Between the gear and the motor of a robot joint, one piece must carry the motor shaft's front bearing and keep the gear's grease out of the motor. Heights count from the gear's rim face toward the motor.

- The gear's rim has a 114 mm bore to centre on. The gear needs the shaft true to it.
- The housing, bored 142 mm, has its shoulder at 5 mm. Twelve M5 screws on a 132 mm circle clamp everything through to it.
- Bearing 35 x 47 x 7 mm, from -2 to 5 mm. It takes thrust both ways and must not creep along.
- The bearing may have 0.03 mm of end play in the piece at most.
- Shaft seal 35 x 42 x 4 mm, on the gear's side.
- Windings begin at 6.5 mm, outside an 80 mm circle. The gear's cam leaves room down to -22 mm.
- 3,000 a year.

Everything here hangs on one axis: gear rim, bearing and seal. A turned piece gives that, and 6061-T6 is light and strong enough, as the plate is clamped flat between gear and housing.

The flange is 5 mm thick, as the two faces require, and 141.8 mm across, so it enters the housing freely. A 1.5 mm high pilot, 113.99 mm across, centres it in the gear's rim instead. Centring in both would over-constrain it.

A 51 mm hub holds the bearing in a seat of 46.99 mm, a light press. A 2.5 mm lip stops it toward the gear and a snap ring toward the motor. The ring's groove is 1.8 mm wide and reaches back under the bearing's corner, so a ring picked from ground thicknesses of 1.4 to 1.75 mm can fill the play. The hub ends at 8.5 mm, inside the windings.

The seal sits behind the lip in a 42 mm seat. A face groove 0.75 mm deep takes a 1 mm O-ring against the gear's rim, so grease can't creep round the outside.

CAD program (CadQuery, mm):

```python
"""Large front plate. z runs toward the motor, and the gear's rim face, from which the heights count, lies at z = 55."""

import cadquery as cq

CLEARANCE = {2.5: 2.9, 3: 3.4, 4: 4.5, 5: 5.5, 6: 6.6, 8: 8.5}
BEARING_PRESS = 0.01
GEAR_SCREWS = 12
BEARING_WIDTH = 7
SEAL_WIDTH = 4
FRONT_LIP, FRONT_HUB, BRIM_PILOT = 2.5, 3.5, 1.5
FACE_GROOVE = 1.5
FACE_GROOVE_DEPTH = 0.75
SNAP_RING = 1.5
SNAP_GROOVE = 1.8
SNAP_GROOVE_DEPTH = 0.6
SNAP_PLAY = 0.02
SNAP_FLANK = SNAP_RING + SNAP_PLAY  # from the bearing's face to the groove's loaded flank; the other flank lies under the bearing's corner

screw = 5  # of clamp, gear and output flange
gear_r = 71
gear_screw = (66, 45)  # radius, length
spline_r = 55
stack = (11, 14, 25.5, 3.5, 5)  # widths of output flange, circular spline, bearing, brim, front plate
journal = 35

# The stations (z_...) count from the middle of the output clamp toward the cap.
z_spline = stack[0]
z_inner = z_spline + stack[1]
z_outer = z_inner + 1
z_brim = z_outer + stack[2]
z_front = z_brim + stack[3]
z_shoulder = z_front + stack[4]
z_locating = z_shoulder - BEARING_WIDTH
z_seal = z_locating - FRONT_LIP - SEAL_WIDTH
bearing_r, seal_r = journal / 2 + 6, journal / 2 + 3.5
brim_seal_r = spline_r + 3


def up(z):
    return cq.Workplane("XY", origin=(0, 0, z))


def face_groove(plane, inner):
    """For an O-ring, which is squeezed by a quarter and fills 70% of it."""
    return plane.circle(inner + FACE_GROOVE).circle(inner).extrude(FACE_GROOVE_DEPTH)


def front_plate():
    """Piloted in the gear's brim (H6/h5), it centres the wave generator. Its hub holds the shaft seal and, between a lip and a snap ring,
    the bearing that takes the thrust and keeps the motor's encoder ring off its chip."""
    outer, hub, lip, pilot, top = gear_r - 0.1, bearing_r + 2, seal_r - 0.8, spline_r + 2 - 0.005, z_shoulder + FRONT_HUB
    seat, snap, over = bearing_r - BEARING_PRESS / 2, bearing_r + SNAP_GROOVE_DEPTH, z_shoulder + SNAP_FLANK

    flange = (
        up(z_front).circle(outer).extrude(stack[4])
        .faces("<Z").edges().chamfer(0.3)
        .faces(">Z").edges().chamfer(0.5)
    )
    spigot = up(z_front - BRIM_PILOT).circle(pilot).extrude(BRIM_PILOT).faces("<Z").edges().chamfer(0.3)
    boss = (
        up(z_seal).circle(hub).extrude(top - z_seal)
        .faces("<Z").edges().chamfer(0.5)
        .faces(">Z").edges().chamfer(0.3)
    )
    return (
        flange.union(spigot).union(boss)
        .cut(up(z_seal).circle(lip).extrude(top - z_seal))
        .cut(up(z_seal).circle(seal_r).extrude(SEAL_WIDTH))
        .cut(up(z_locating).circle(seat).extrude(top - z_locating))
        .cut(up(over - SNAP_GROOVE).circle(snap).extrude(SNAP_GROOVE))
        .faces("<Z").edges(cq.selectors.RadiusNthSelector(0)).chamfer(0.4)
        .faces(">Z").edges(cq.selectors.RadiusNthSelector(0)).chamfer(0.4)
    )


gear_holes = (
    up(z_front)
    .polarArray(gear_screw[0], 15, 360, GEAR_SCREWS)
    .circle(CLEARANCE[screw] / 2)
    .extrude(stack[4])
)

result = front_plate().cut(face_groove(up(z_front), brim_seal_r)).cut(gear_holes)
```
